- Body of a torch lifter: holds a ball screw's two bearing blocks and a guide rail, and bolts to a flat carriage plate behind it.
- Datum: the back face, its centre line and its lower end.
- Screw axis: 48.2 mm ahead. Blocks: 63 wide, 40 high, from 3 and 237 mm up. A motor stands on the upper one, at 277 mm.
- Block screws, M5 from behind: x ±24.5 at 12, 35, 243 and 267 mm up. The lower four also pass the carriage plate.
- Block bolts, M6 through the left flange: 27 mm up at 13.2 and 33.2 mm ahead of the back face, 251 mm up at 14.2 and 44.2 mm ahead. Their heads stand behind the cover's edge, which lies 40.7 mm ahead and is cut back to 52.7 mm near its top, to pass the foremost head.
- On the right flange, one M3 screw each: a home switch 233.2 mm up and 23.5 mm ahead, a cable clip 50 mm up and 16.2 mm ahead.
- Two more M5 fixings to that plate: x ±22 at 128 mm.
- Rail: 15 wide, M3 screws every 40 mm from 15 to 255 mm.
- Four slide screws are reached from behind at x ±22, 116 and 140 mm up.
- A 58 mm slide runs inside; a cover with 73.9 mm inside width runs outside.
- Stall: 2,600 N between the blocks.
- Sparks and dust; 12 a year.

A U folded from 3.04 mm S235 is frame and spark guard in one. At 70 mm wide it leaves about 2 mm a side to the cover and 3 mm to the slide. The 65 mm flanges reach 17 mm past the screw's axis and shield it.

A stall stretches the channel off its centre: 4.5 MPa of pull and 10.8 MPa of bending, 15 MPa in all on the full section. The blocks seat against the web and the left flange only and stand 1 mm clear of the right one, so the fold's width error doesn't move the screw.

The rail's M3 threads are cut straight into the web, six turns deep. Two rivet nuts take the middle fixings, and four 9.5 mm holes let a driver reach the slide's screws. Such a deep, narrow U needs a gooseneck punch. It is powder coated, with the threads plugged and the seats of the rail and the blocks masked.

The part in build123d (millimetres):

```python
"""Lifter channel, lying on its back: X runs across from the centre line, Y up from the lower end, Z forward from the back face. The constants keep the machine's own coordinates."""

from build123d import *

PLATE = 4.76
SHEET = 3.04
CLEAR = {3: 3.4, 4: 4.5, 5: 5.5, 6: 6.6, 8: 9, 10: 11, 12: 13}
BEAM_WALL = 3
RIVET_NUT = {5: (7, 12), 6: (9, 15)}  # hole, length
RIVET_HEAD, RIVET_SUNK = 1, 0.1  # the 90 degree head's height, and how far it lies below the face
B7000 = (10, 26, 8, 15)
LIP = 2
BEAM = 60
BEAM_Y = 275
BEAM_FRONT = BEAM_Y - BEAM / 2
HG_HEIGHT = 28
CARRIAGE_BACK = BEAM_FRONT - HG_HEIGHT
SCREW_Y = 164
LIFTER_WIDTH = 70
LIFTER_DEPTH = 65
LIFTER_LOW = 725
LIFTER_TOP = 1002
LIFTER_BACK = CARRIAGE_BACK - PLATE
FOOT_SCREWS, HEAD_SCREWS = ([(x, z) for x in (-24.5, 24.5) for z in rows] for rows in ((737, 760), (968, 992)))  # through the web into the blocks
MOTOR_BLOCK_Z = 962
FOOT_BLOCK_Z = 728
BLOCK_HEIGHT = 40
TOP_BOLTS, LOW_BOLTS = [(4, 976), (34, 976)], [(15, 752), (35, 752)]
ACCESS_HOLE = 9.5
THRUST_Z = MOTOR_BLOCK_Z - LIP - 2 * B7000[2]
MG_PITCH = 40
Z_RAIL_SCREWS = 7
Z_RAIL_MID = 860
SLIDE_Z = 853
LIFTER_NUTS = [(x, SLIDE_Z) for x in (-22, 22)]  # midway between the access holes for the slide's screws
NUT_BLOCK_HEIGHT = 38
NUT_BLOCK_SCREWS = (44, 24)
NUT_FLANGE = 8
NUT_Z = SLIDE_Z - NUT_BLOCK_HEIGHT / 2
PAD = 5
Z_RANGE = (FOOT_BLOCK_Z + BLOCK_HEIGHT + PAD + PLATE + NUT_FLANGE - NUT_Z, THRUST_Z - PLATE - PAD - NUT_BLOCK_HEIGHT - NUT_Z)
HOOD_FRONT = 129.5
HOOD_DEPTH = 42
HOOD_SHOULDER = 902
CHANNEL_CLIP = (188, 775)
SMALL_CLIP_REACH = 8
MINI_HOLE = 16
SWITCH_GAP = 1.2  # of a range of 2.5
Z_SWITCH = (HOOD_FRONT + HOOD_DEPTH + SWITCH_GAP + MINI_HOLE - SCREW_Y, HOOD_SHOULDER + Z_RANGE[1] - 6)  # home switch: a shoulder on the cover passes it 6 before the slide's upper stop
BOTH = (-1, 1)


def corners(dx, dy=None, at=(0, 0)):
    return [(at[0] + i * dx / 2, at[1] + j * (dy or dx) / 2) for i in BOTH for j in BOTH]


def row(count, pitch):
    return [(k - (count - 1) / 2) * pitch for k in range(count)]


def outline(points, radius=0, plane=Plane.XY):
    with BuildSketch(plane) as s:
        Polygon(*points, align=None)
        if radius:
            fillet(s.vertices(), radius)
    return s.sketch


def panel(x0, x1, y0, y1, radius=0, plane=Plane.XY):
    return outline([(x0, y0), (x1, y0), (x1, y1), (x0, y1)], radius, plane)


def holes(d, points=((0, 0),), plane=Plane.XY, depth=None):
    with Locations(plane), Locations(*points):
        Hole(d / 2, depth)


def rivet_nut_holes(d, points, face):
    r = RIVET_NUT[d][0] / 2
    with Locations(face), Locations(*points):
        CounterSinkHole(r, r + RIVET_HEAD + RIVET_SUNK, 2 * BEAM_WALL, 90)


def flange(a, b, height, t):
    """Folds a wall up along a to b, its outer face; the base lies to the left and ends 2 t short of that line."""
    along = Vector(*b) - Vector(*a)
    with BuildSketch(Plane(Vector(*a), x_dir=(-along.Y, along.X, 0), z_dir=along)) as s:
        with BuildLine():
            Polyline((2 * t, t), (2 * t, 0))
            CenterArc((2 * t, 2 * t), 2 * t, 180, 90)
            Polyline((0, 2 * t), (0, height), (t, height), (t, 2 * t))
            CenterArc((2 * t, 2 * t), t, 180, 90)
        make_face()
    extrude(s.sketch, along.length, dir=along.normalized())


def channel(width, y0, y1, height, t):
    extrude(panel(2 * t - width / 2, width / 2 - 2 * t, y0, y1), t)
    flange((width / 2, y0), (width / 2, y1), height, t)
    flange((-width / 2, y1), (-width / 2, y0), height, t)


depth, clip = LIFTER_BACK - SCREW_Y, (CHANNEL_CLIP[0] + SMALL_CLIP_REACH - SCREW_Y, CHANNEL_CLIP[1])
with BuildPart() as p:
    channel(LIFTER_WIDTH, 0, LIFTER_TOP - LIFTER_LOW, LIFTER_DEPTH, SHEET)
    rivet_nut_holes(5, [(z - LIFTER_LOW, x) for x, z in LIFTER_NUTS], Plane.YX)
    holes(CLEAR[5], [(x, z - LIFTER_LOW) for x, z in FOOT_SCREWS + HEAD_SCREWS])
    holes(3, [(0, Z_RAIL_MID - LIFTER_LOW + z) for z in row(Z_RAIL_SCREWS, MG_PITCH)])  # MGN15 rail
    holes(ACCESS_HOLE, corners(*NUT_BLOCK_SCREWS, (0, SLIDE_Z - LIFTER_LOW)))  # the slide's screws go in through these
    holes(CLEAR[6], [(z - LIFTER_LOW, depth - y) for y, z in TOP_BOLTS + LOW_BOLTS], Plane.YZ.offset(-LIFTER_WIDTH / 2), 2 * SHEET)
    holes(3, [(z - LIFTER_LOW, depth - y) for y, z in (Z_SWITCH, clip)], Plane.YZ.offset(LIFTER_WIDTH / 2), 2 * SHEET)

result = p.part
```
